In a four-stage wheel drive, this part takes the motion from the second gear and passes it to the output gear. Heights are measured along the axle from the housing's split.
- It turns freely on a fixed steel pin of 2 mm, 12 mm from the axle.
- The second gear, on the axle, drives it with 15 teeth of module 0.5 and profile shift +0.2, from height 1.4 to 5.05.
- The output gear, also on the axle, has 30 teeth of module 0.6 and profile shift -0.3, from 5.2 to 7.65.
- Below it on the pin, another gear's hub ends at 3.3. Above it the housing's seat is at 7.8.
- A stalled wheel puts 0.08 N m on the output gear.
- Quantity: 8,000 a year.

The 12 mm centre distance settles both tooth counts. At module 0.5 the pair has 48 teeth, so this wheel has 33. At module 0.6 it has 40, so the small gear has 10. Together they reduce by 2.2 and then by 3.

Both gears are one acetal moulding, so no joint has to carry the torque between them. The small teeth are the weak point: 0.08 N m at the output's 9 mm pitch radius is 8.9 N. At a tooth's tip the push leans, and 7.2 N of it bends the tooth, 1.27 mm above a root 0.94 mm thick. Over 2.45 mm of shared face, that is 6 × 7.2 × 1.27 / (2.45 × 0.94²), about 25 MPa, where acetal yields at some 60 MPa. The coarser module, a positive profile shift and rounded roots all help there.

The wheel is 1.4 mm thick and ends at height 4.85, which leaves 0.35 mm under the output gear. The part stands from 3.45 to 7.65, with 0.15 mm of play at each end. Its 2.15 mm bore runs directly on the pin and has a lead-in at both mouths.

CAD program (CadQuery, mm):

```python
"""Third gear."""

import math
import cadquery as cq

GEAR_PLAY = 0.15
LEAD_IN = 0.3
PIN_D = 2
MODULE, LAST_MODULE, BACKLASH, PRESSURE_ANGLE = 0.5, 0.6, 0.1, 20
LONG_ADDENDUM = 1.1  # keeps a tooth in mesh when the bores' play lets the gears part
TIP_CLEARANCE, ROOT_FILLET = 0.25, 0.3  # in modules
WHEEL_TEETH = 33
LAST_TEETH = 10
SMALL_SHIFT = 0.2
LAST_SHIFT = 0.3
THIRD_Z = (3.45, 4.85, 7.65)


def level(z):
    return cq.Workplane("XY", origin=(0, 0, z))


def polar(r, angle):
    return r * math.cos(angle), r * math.sin(angle)


def involute(angle):
    return math.tan(angle) - angle


def half_tooth(teeth, shift, r, module=MODULE):
    """Half the angle that a tooth covers at radius r."""
    alpha = math.radians(PRESSURE_ANGLE)
    pitch_r = module * teeth / 2
    thick = module * (math.pi / 2 + 2 * shift * math.tan(alpha)) - BACKLASH / 2
    return thick / (2 * pitch_r) + involute(alpha) - involute(math.acos(min(1, pitch_r * math.cos(alpha) / r)))


def gear_outline(plane, teeth, shift, module=MODULE, gap_first=False):
    """A spur gear with rounded roots and a tooth, or a gap, on +x."""
    pitch_r = module * teeth / 2
    addendum, mate = (1, LONG_ADDENDUM) if shift > 0 else (LONG_ADDENDUM, 1)  # longer teeth on the pinions would come to a point
    root, tip = pitch_r + module * (shift - mate - TIP_CLEARANCE), pitch_r + module * (shift + addendum)
    start = pitch_r * math.cos(math.radians(PRESSURE_ANGLE))
    middle = (start + tip) / 2
    at_start, at_middle, at_tip = [half_tooth(teeth, shift, r, module) for r in (start, middle, tip)]

    # The root fillet runs from the root circle to the radial foot of the flank
    fillet = ROOT_FILLET * module
    foot = math.sqrt(root * (root + 2 * fillet))
    at_root = at_start + math.asin(fillet / (root + fillet))

    step = 2 * math.pi / teeth
    first = step / 2 if gap_first else 0
    outline = plane.moveTo(*polar(foot, first - at_start))
    for i in range(teeth):
        a = first + i * step
        following = a + step
        outline = (
            outline.lineTo(*polar(start, a - at_start))
            .threePointArc(polar(middle, a - at_middle), polar(tip, a - at_tip))
            .lineTo(*polar(tip, a + at_tip))
            .threePointArc(polar(middle, a + at_middle), polar(start, a + at_start))
            .lineTo(*polar(foot, a + at_start))
            .tangentArcPoint(polar(root, a + at_root), relative=False)
            .threePointArc(polar(root, a + step / 2), polar(root, following - at_root))
            .tangentArcPoint(polar(foot, following - at_start), relative=False)
        )
    return outline.close()


def running_bore(low, high):
    """The bore for a pin, with a chamfer on both mouths."""
    r = (PIN_D + GEAR_PLAY) / 2
    return (
        cq.Workplane("XZ")
        .polyline([
            (0, low),
            (r + LEAD_IN, low),
            (r, low + LEAD_IN),
            (r, high - LEAD_IN),
            (r + LEAD_IN, high),
            (0, high),
        ])
        .close()
        .revolve(360, (0, 0), (0, 1))
    )


levels = THIRD_Z
small = gear_outline(level(levels[1]), LAST_TEETH, LAST_SHIFT, LAST_MODULE, gap_first=True).extrude(levels[2] - levels[1])

wheel = gear_outline(level(levels[0]), WHEEL_TEETH, -SMALL_SHIFT).extrude(levels[1] - levels[0])

result = wheel.union(small).cut(running_bore(levels[0], levels[2]))
```
